- Carries a 2.4 kg print head along a level beam. Datum: head axis x = 0, beam centre z = 0.
- Wheels, M5: fixed at (±49, 30); adjustable at (±49, −30) on 7.0 mm bosses centred 0.6 mm further right.
- Extruder block, M4: (±22, −22), (±22, 10).
- From behind: cover pillars, M3, (±28, 66); ducts, 2.9 mm thread-forming screws, (±35, −82), (±35, −58).
- Screwed onto the rear, M3: belt anchor (±9, 29); board (±14, 58), (±14, 74); probe (44, −79), (56, −79).
- Switch, M2: (−56.8, 71.3), (−56.8, 80.8).
- Cable clip, M4: (−14, 119).
- Leads in 12 mm bushes: (±49, 51), (30, −43).
- End stops meet its side edges at x = ±61.
- Room: covers end at x = ±63, z = −102 and 96; only the clip may stand higher.
- Load: 24 N, 35 mm ahead; belt 86 N.
- 300 a year.

Everything on the head meets at one plane, so a flat plate with holes does the job without folds. The stops fix its width at 122 mm. It runs from z = −96 to 95, inside the covers, with 10 mm chamfered corners. A narrow tab rises to z = 126 for the cable clip.

3.04 mm of 6061 is enough. The head's 0.84 N m on a 122 mm wide section gives about 4.5 MPa before the holes are counted. Aluminium also keeps the moving mass down.

Belt anchor, board, probe and switch get threads in the plate itself, which saves nuts where the covers block access. M3 has six turns in this thickness. Parts with their own threads get clearance holes. The lower wheels' eccentric bosses turn in 7.2 mm holes to take up play.

The outline is laser-cut, the holes are finished in a jig, and the plate is anodised black.

The part in OpenSCAD (millimetres):

```openscad
// Head plate. x runs from the head axis, y is the brief's z plus 436, and the rear face lies on z = 0 with the front toward +z.

$fn = 96;

THICK = 3.04;
CLEAR_3 = 3.4;
CLEAR_4 = 4.5;
CLEAR_5 = 5.5;
WHEEL_OFF = 10;
ECCENTRIC = 0.6;
ECCENTRIC_BOSS = 7.2;
SWITCH_HOLES = 9.5;
SWITCH_PRESSED = 8.7;  // its lever at the axis's stop: it switches at 9.1 and may go down to 8.3
P_CLIP_OUT = 8;
X_RANGE = [-4, 517];
BEAM_Z = 436;
BOX_XS = [-382, -326.5];
HEAD_X = -257;
HEAD_CORNER = 11;
HEAD_PLATE_HALF = 61;
HEAD_PLATE_ZS = [340, 531];
X_WHEEL_X = 49;
THROAT_BACK = [[22, 414], [22, 446]];
COVER_SCREW_X = 28;
PILLAR_Z = 502;
NOZZLE_Z = 323;
DUCT_SCREWS = [[35, 354], [35, 378]];
ANCHOR_SCREWS = [9, 465];
X_SWITCH_AT = [BOX_XS[1] + SWITCH_PRESSED - HEAD_X - X_RANGE[0], 512];
PROBE_BODY = 25.5;
PROBE_HOLES = 12;
PROBE_AT = [50, NOZZLE_Z + 8.5 + PROBE_BODY];  // the body ends 8.5 above the nozzle, so the pin stands 3 above it or 3 below
// the head cable's clip and the tab that carries it
HEAD_CABLE = 12;
GRIP_TAB = [-21, 4, 562];
GRIP_Z = 555;
HEAD_BOARD_Z = 502;
HEAD_BOARD_HOLES = [28, 16];
LEAD_HOLES = [[-49, 487], [49, 487], [30, 393]];
LEAD_HOLE_D = 12;
SIDES = [-1, 1];

GRIP_SCREW = [-HEAD_CABLE / 2 - P_CLIP_OUT, GRIP_Z];

function pair(x, y) = [[-x, y], [x, y]];

// Round holes, to be cut from the face.
module holes(d, points) {
    for (p = points) translate(p) circle(d = d);
}

module outline() {
    low = HEAD_PLATE_ZS[0];
    high = HEAD_PLATE_ZS[1];
    cut = HEAD_CORNER - 1;

    hull() {
        translate([-HEAD_PLATE_HALF, low + cut])
            square([2 * HEAD_PLATE_HALF, high - low - 2 * cut]);
        translate([-HEAD_PLATE_HALF + cut, low])
            square([2 * (HEAD_PLATE_HALF - cut), high - low]);
    }
    translate([GRIP_TAB[0], high - 4])
        offset(r = 3) offset(delta = -3)
            square([GRIP_TAB[1] - GRIP_TAB[0], GRIP_TAB[2] - high + 4]);
}

module face() {
    wheel_dz = 20 + WHEEL_OFF;

    difference() {
        outline();
        holes(CLEAR_4, [GRIP_SCREW]);
        holes(CLEAR_5, pair(X_WHEEL_X, BEAM_Z + wheel_dz));
        translate([ECCENTRIC, 0])
            holes(ECCENTRIC_BOSS, pair(X_WHEEL_X, BEAM_Z - wheel_dz));
        for (screw = THROAT_BACK) holes(CLEAR_4, pair(screw[0], screw[1]));
        holes(CLEAR_3, pair(COVER_SCREW_X, PILLAR_Z));
        for (screw = DUCT_SCREWS) holes(CLEAR_3, pair(screw[0], screw[1]));
        holes(3, pair(ANCHOR_SCREWS[0], ANCHOR_SCREWS[1]));
        for (s = SIDES)
            holes(3, pair(HEAD_BOARD_HOLES[0] / 2, HEAD_BOARD_Z + s * HEAD_BOARD_HOLES[1] / 2));
        holes(3, [for (s = SIDES) PROBE_AT + [s * PROBE_HOLES / 2, 0]]);
        holes(2, [for (s = SIDES) X_SWITCH_AT + [0, s * SWITCH_HOLES / 2]]);
        holes(LEAD_HOLE_D, LEAD_HOLES);
    }
}

linear_extrude(height = THICK) face();
```
